Two front posts of a robot's laser scanner need a footing on the upper deck. Datum: midway between the posts, on the deck's top, y to the rear.

The posts stand at x ±20 and have M3 studs 6 long; their shoulders belong 15 above the deck. The deck is 5 thick, may be pocketed 1 deep, and can be screwed through from below. Its rim is 26.5 ahead. A computer board's edge is at y 8.5. From under it a memory card, 11 wide and 15 long, stands out to y 6, between 3.9 and 4.7 above the deck. Users draw it 12 forward and let it fall through a 16 x 22 window in the deck, centred at y 4.5.

A 250 g power bank is sometimes strapped to the posts, its middle 40.5 ahead of them. Ten a year, used indoors.

One bar under both posts keeps their spacing and spans the card's path. It is 49 x 9.5 and 16 high, printed in PLA on its sole, and sits 1 deep in the deck so that the pocket takes side loads.

A hollow as wide as the window rises 5 above the deck, 0.3 over the card, and reaches far enough forward for the full 12 mm of travel. It needs a support while printing.

The strapped load tips the foot forward with 2.45 N x 40.5 mm = 99 N mm. On the bar alone, 4.75 from screws to front edge, that edge would bear 21 N, and the screws would pull 2.45 N less, the load's own weight: 18 N. A rounded step, rising 6 above the deck, moves that edge out to 15.5 and cuts the pull to about 4 N.

Brass inserts take the studs, and thread-forming screws come up from below on the same axes. A trough between the posts takes out idle plastic. The step also has a 2 mm dimple.

CAD program (build123d, mm):

```python
"""Front foot."""

from build123d import *

UP = (Align.CENTER, Align.CENTER, Align.MIN)
DOWN = (Align.CENTER, Align.CENTER, Align.MAX)
SIDES = (1, -1)  # left, right
M3_CLEAR = 3.4
PILOT_29 = 2.3
INSERT_L = 4
INSERT_M3 = 4
CARD_WINDOW, CARD_WINDOW_Y, CARD_ROOM_H = (16, 22), -39, 5  # under the computer and the front foot, for the memory card and a finger
FOOT_SINK = 1
LIDAR_Y = -1.5
LIDAR_HOLES = [(s * 28, 28) for s in SIDES] + [(s * 20, -42) for s in SIDES]
POSTS = [(x, LIDAR_Y + y) for x, y in LIDAR_HOLES]
FOOT_H = 15
POST_STUD = 6
FOOT_PILOT_L = 9.5
FRONT_FOOT, FRONT_FOOT_R = (49, 9.5), 3
TROUGH = (29, 7, 8)
STEP_W, STEP_OUT, STEP_H, STEP_HOLE_D, STEP_HOLE_AT = 37, 15.5, 6, 2, 10


def on_plane(points, z):
    return [(x, y, z) for x, y in points]


def front_foot_outline():
    """The bar under the front posts with its round step, about the middle between the posts."""
    with BuildSketch() as outline:
        with BuildLine():
            arc = ThreePointArc((-STEP_W / 2, -FRONT_FOOT[1] / 2), (0, -STEP_OUT), (STEP_W / 2, -FRONT_FOOT[1] / 2))
            Line(arc @ 1, arc @ 0)
        make_face()
        RectangleRounded(*FRONT_FOOT, FRONT_FOOT_R)
    return outline.sketch


posts = [(x, 0) for x, _ in POSTS[2:]]
outline = front_foot_outline()
with BuildPart() as foot:
    with BuildSketch(Plane.XY.offset(-FOOT_SINK)):
        add(outline)
    extrude(amount=FOOT_SINK + STEP_H)
    with BuildSketch():
        RectangleRounded(*FRONT_FOOT, FRONT_FOOT_R)
    extrude(amount=FOOT_H)
    with Locations((0, 0, FOOT_H)):
        Box(*TROUGH, align=DOWN, mode=Mode.SUBTRACT)
    with BuildSketch(Plane.XY.offset(-FOOT_SINK)):  # the memory card is drawn out into this hollow, and then down through the deck
        with Locations((0, CARD_WINDOW_Y - POSTS[2][1])):
            RectangleRounded(*CARD_WINDOW, 2)
    extrude(amount=FOOT_SINK + CARD_ROOM_H, mode=Mode.SUBTRACT)
    with Locations((0, -STEP_HOLE_AT, STEP_H)):
        Hole(STEP_HOLE_D / 2, 1)
    with Locations(on_plane(posts, FOOT_H)):
        CounterBoreHole(M3_CLEAR / 2, INSERT_M3 / 2, INSERT_L, POST_STUD + 0.5)
    with Locations(on_plane(posts, -FOOT_SINK)):
        Cylinder(PILOT_29 / 2, FOOT_PILOT_L, align=UP, mode=Mode.SUBTRACT)

result = foot.part
```
